- Carries four suction cups in line under a clay-rod lifter and links them to one vacuum body above.
- Datum: centre of the top face, x along the rod.
- Cups at x = ±82 and ±200. Each hangs on a hollow 16 mm screw from above, necked to 13 mm where its air hole sits, 17.5 mm below the top. Sealing washers: 24 mm outside on top, 30 mm outside and 2 mm thick below.
- Body above: spigot 68 mm across and 3 mm long, flat face out to 112 mm, four M8 threads on a 96 mm circle at 45°, a loose hole for a 6 mm dowel at y = 48. Air leaves through its 60 mm bore.
- Top face to cup washer: 34 mm.
- Up to 400 N at each cup; −0.7 bar inside.
- Wet clay, washed down; lighter is better.
- 30 a year.

The air has to reach four cups and one central port, so I drill one 16.5 mm gallery from end to end at mid-depth and thread its mouths M18 x 1.5 for plugs. Each screw would block it, so the hole widens from 16.5 to 22 mm from 8 mm below the top, and air passes round the neck. A 25 mm port drops from the top into the gallery.

The body sits in a 68 mm recess. An O-ring groove of 72 mm inside diameter lies within the screw circle, so the M8 holes stay outside the vacuum. Their heads sink 10 mm into the underside.

6061-T6 resists the wet and mills quickly from flat bar. Four pockets, 29 mm deep, save about 2.1 kg and leave a 6 mm skin. The 46 mm middle rib alone carries an outer cup's 400 N at under 10 MPa. A 1 mm seat centres each lower washer.

CAD program (build123d, mm):

```python
"""Cup plate."""

import math
from build123d import *

M16F, M18F, M22F, M25F, M40F, M45F = [(d, 1.5) for d in (16, 18, 22, 25, 40, 45)]
M8_FREE = 9
LEAD = 0.5  # lead-in chamfer of seats and pilots
PLATE_L, PLATE_W, PLATE_T, PLATE_EDGE, PLATE_R = 470, 140, 35, 0.8, 2
CUP_X = (-200, -82, 82, 200)
GALLERY_D, GALLERY_Z, PLUG_THREAD_L = 16.5, -PLATE_T / 2, 14  # drilled from both ends
FRONT_HOLE_D, FRONT_HOLE_L, FRONT_HOLE_X, FRONT_HOLE_Z = 3, 4, 200, -11
STEM_HOLE_D, CHAMBER_D, CHAMBER_Z = 16.5, 22, -8  # the air passes round each stem
PORT_D, PORT_Z = 25, -27
PILOT_D, PILOT_H = 68, 3  # centres the body
ORING_ID = 72
GROOVE_W = 4
GROOVE_H = 2.3
BASE_PCD, BASE_SINK_D, BASE_SINK_H = 96, 15, 10  # four M8 from below
DOWEL_D = 6
DOWEL_IN = 10
POCKET_L, POCKET_W, POCKET_H, POCKET_R, POCKET_X, POCKET_Y = 172, 40, 29, 9, 138, 43  # lighten the underside
LOW_SEAL = (22.7, 25.33, 30, 2)
LOW_SEAT_D, LOW_SEAT_H = LOW_SEAL[2] + 0.3, 1  # centres the lower seal


def polar(r, angle):
    return r * math.cos(math.radians(angle)), r * math.sin(math.radians(angle))


def bolt_circle(pcd, count, start=0):
    return [polar(pcd / 2, start + k * 360 / count) for k in range(count)]


def corners(length, width):
    return [(sx * length / 2, sy * width / 2) for sx in (-1, 1) for sy in (-1, 1)]


BASE_HOLES, DOWEL_AT = bolt_circle(BASE_PCD, 4, 45), polar(BASE_PCD / 2, 90)
POCKETS = corners(2 * POCKET_X, 2 * POCKET_Y)
UP, DOWN = (Align.CENTER, Align.CENTER, Align.MIN), (Align.CENTER, Align.CENTER, Align.MAX)
Y = Vector(0, 1, 0)


def frame(origin, z, x=None):
    return Plane(origin, x_dir=x, z_dir=z).location


def half_section(points):
    """The outline (radius, height) of a round piece."""
    with BuildSketch(Plane.XZ) as section:
        Polygon(*points, align=None)
    return section.sketch


def point_length(d):
    """Length of a 140 degree drill point."""
    return d / 2 * math.tan(math.radians(20))


def blind_hole(d, depth, thread=None, thread_l=0):
    """A drilled hole along -z, tapped over its first thread_l."""
    mouth = [(thread[0] / 2, 0), (thread[0] / 2, -thread_l), (d / 2, -thread_l)] if thread else [(d / 2, 0)]
    with BuildPart() as hole:
        revolve(half_section([(0, 0), *mouth, (d / 2, -depth), (0, -depth - point_length(d))]), Axis.Z)
    return hole.part


with BuildPart() as plate:
    with BuildSketch():
        RectangleRounded(PLATE_L, PLATE_W, PLATE_R)
    extrude(amount=-PLATE_T)
    chamfer(plate.edges().group_by(Axis.Z)[0] + plate.edges().group_by(Axis.Z)[-1], PLATE_EDGE)
    with Locations(Location((0, 0, GALLERY_Z), (0, 90, 0))):
        Cylinder(GALLERY_D / 2, PLATE_L, mode=Mode.SUBTRACT)
        with Locations(*[(0, 0, s * (PLATE_L - PLUG_THREAD_L) / 2) for s in (-1, 1)]):
            Cylinder(M18F[0] / 2, PLUG_THREAD_L, mode=Mode.SUBTRACT)
    with Locations(*[(x, 0, CHAMBER_Z) for x in CUP_X]):
        Cylinder(STEM_HOLE_D / 2, PLATE_T, align=UP, mode=Mode.SUBTRACT)
        Cylinder(CHAMBER_D / 2, PLATE_T, align=DOWN, mode=Mode.SUBTRACT)
    with Locations(*[(x, 0, -PLATE_T) for x in CUP_X]):
        Cylinder(LOW_SEAT_D / 2, LOW_SEAT_H, align=UP, mode=Mode.SUBTRACT)
    Cylinder(PORT_D / 2, -PORT_Z, align=DOWN, mode=Mode.SUBTRACT)
    Cylinder(PILOT_D / 2, PILOT_H + 1, align=DOWN, mode=Mode.SUBTRACT)
    Cone(PILOT_D / 2, PILOT_D / 2 + LEAD, LEAD, align=DOWN, mode=Mode.SUBTRACT)
    with BuildSketch():  # the vacuum draws the O-ring against the groove's inner wall
        Circle(ORING_ID / 2 + GROOVE_W)
        Circle(ORING_ID / 2, mode=Mode.SUBTRACT)
    extrude(amount=-GROOVE_H, mode=Mode.SUBTRACT)
    with Locations(*[(x, y, BASE_SINK_H - PLATE_T) for x, y in BASE_HOLES]):
        Cylinder(M8_FREE / 2, PLATE_T, align=UP, mode=Mode.SUBTRACT)
        Cylinder(BASE_SINK_D / 2, BASE_SINK_H, align=DOWN, mode=Mode.SUBTRACT)
    with Locations(DOWEL_AT):
        Cylinder(DOWEL_D / 2, DOWEL_IN, align=DOWN, mode=Mode.SUBTRACT)
        add(blind_hole(DOWEL_D - 0.2, DOWEL_IN + 1), mode=Mode.SUBTRACT)
    with BuildSketch(Plane.XY.offset(-PLATE_T)):
        with Locations(*POCKETS):
            RectangleRounded(POCKET_L, POCKET_W, POCKET_R)
    extrude(amount=POCKET_H, mode=Mode.SUBTRACT)
    with Locations(frame((FRONT_HOLE_X, -PLATE_W / 2, FRONT_HOLE_Z), -Y)):
        add(blind_hole(FRONT_HOLE_D, FRONT_HOLE_L), mode=Mode.SUBTRACT)

result = plate.part
```
